This part is the top skin of a soft pneumatic leaf. It seals the air chambers and must hardly lengthen, so that the softer layers below stretch and the tip curls up. Spectators look through it at the chambers, and they touch it.

Heights are from the leaf's underside, lengths from its inlet edge. The chamber layer's top is at 4.5 mm; its outline is 12 mm wide at 6 mm, 72 mm at 78 mm and 3 mm at 131 mm. The air chamber nearest its rim is a rib 25 mm long and 5 mm wide, at 107 mm. That layer is soft platinum-cure silicone, bonded to this part. Adhesive for the air tube covers this part's blunt end, as far as 13 mm.

At 63 mm the soft layers have 155 mm² of section, centred 1.4 mm up, with 0.24 MPa at 100% strain. Air at 36 kPa acts there on 129 mm², centred 3 mm up, and must give 9 N mm. In the working pose the underside curls 50 degrees at 104 mm radius, centred at 67 mm. Yearly need: 20, with outlines that change.

Stiffness against the soft layers decides this part. I use clear platinum-cure silicone, Shore A 50, with 1.4 MPa at 100% strain, 2.5 mm thick. At 63 mm it has 140 mm² of section and pulls with 196 N at 100% strain, where the soft layers pull with 0.24 x 155 = 37 N. That puts the neutral axis 5.05 mm up, and the moment is 0.036 x 129 x 2.05 = 9.5 N mm. Cloth would also hold the length, but it would hide the chambers.

The part is a plain kite, laser-cut from flat cast sheet, so a new outline needs no tool. It is 11 mm wide at 7.5 mm, 70.5 mm at 78 mm and 2 mm at 129.5 mm. That is just inside the chamber layer, so a small placing error leaves no overhang. Toward the tip its edges bulge by 0.7 mm, which keeps about 3 mm of bonded rim beside the rib at 107 mm.

CAD program (CadQuery, mm):

```python
"""Roof, drawn curled as in the working pose; it is cut flat, to ROOF_OUTLINE with the long edges curved by BODY_HOLLOWS.

x = 0 is where its curl begins, 24.1 from the leaf's inlet edge, and z = 0 is the leaf's underside there.
"""

import math
import cadquery as cq

SHEET_T = 1.5
CHAMBER_H, ROOF_T = 3, 2.5
ROOF = (SHEET_T + CHAMBER_H, ROOF_T)
LENGTH = 150
BODY_CORNER = 78
ROOF_OUTLINE = [(7.5, 11), (BODY_CORNER, 70.5), (129.5, 2)]
BODY_HOLLOWS = [1.2, -0.7]  # toward the tip the edges are a little full, which leaves a bonded rim of about 3 at the least
CURL = 50  # from the inlet end to the tip
CURL_AT, CURL_R = 67, 104  # its middle, and its radius at the underside
CURL_CENTRE = cq.Vector(0, 0, CURL_R)


def curl_of(layer):
    """The radius of a layer's middle plane in the working pose, and the s at which its curl begins and ends."""
    underside, thickness = layer
    radius = CURL_R - underside - thickness / 2
    half = radius * math.radians(CURL) / 2
    return radius, CURL_AT - half, CURL_AT + half


def station(layer, s, h=0.0):
    """The plane that touches a layer at s in the working pose, h above its middle: x toward the tip, z upward."""
    radius, start, end = curl_of(layer)
    on_arc = min(max(s, start), end)
    slope = (on_arc - start) / radius
    along = cq.Vector(math.cos(slope), 0, math.sin(slope))
    up = cq.Vector(-math.sin(slope), 0, math.cos(slope))
    return cq.Plane(CURL_CENTRE - up * (radius - h) + along * (s - on_arc), xDir=along, normal=up)


def across(layer, s):
    """The plane that cuts a layer at s: x across it, y upward, z toward the tip."""
    place = station(layer, s)
    return cq.Plane(place.origin, xDir=(0, 1, 0), normal=place.xDir)


def strip(layer, first, last, width):
    """A straight-sided length of a layer, from before its curl to behind it."""
    _, start, end = curl_of(layer)
    stops = (first, start, CURL_AT, end, last)
    low, high = (
        [(p.x, p.z) for p in (station(layer, s, side * layer[1] / 2).origin for s in stops)]
        for side in (-1, 1)
    )
    return (
        cq.Workplane("XZ")
        .moveTo(*low[0])
        .lineTo(*low[1])
        .threePointArc(low[2], low[3])
        .lineTo(*low[4])
        .lineTo(*high[4])
        .lineTo(*high[3])
        .threePointArc(high[2], high[1])
        .lineTo(*high[0])
        .close()
        .extrude(width / 2, both=True)
    )


def long_edges(outline, hollows):
    """The two arcs on the +y side of an outline."""
    corners = [(s, width / 2) for s, width in outline]
    return [
        cq.Workplane("XY").moveTo(*a).sagittaArc(b, -hollow).val()
        for a, b, hollow in zip(corners, corners[1:], hollows)
    ]


layer = ROOF
outline = ROOF_OUTLINE
hollows = BODY_HOLLOWS
steps = 12

lengths = []
for edge in long_edges(outline, hollows):
    points = [edge.positionAt(k / steps) for k in range(steps + 1)]
    sections = [cq.Workplane(across(layer, p.x)).rect(2 * p.y, 2 * layer[1]).val() for p in points]
    lengths.append(cq.Workplane(obj=cq.Solid.makeLoft(sections)))

inlet_end, tip_end = lengths
leaf = inlet_end.union(tip_end).intersect(strip(layer, -1, LENGTH + 1, LENGTH))

result = leaf
```
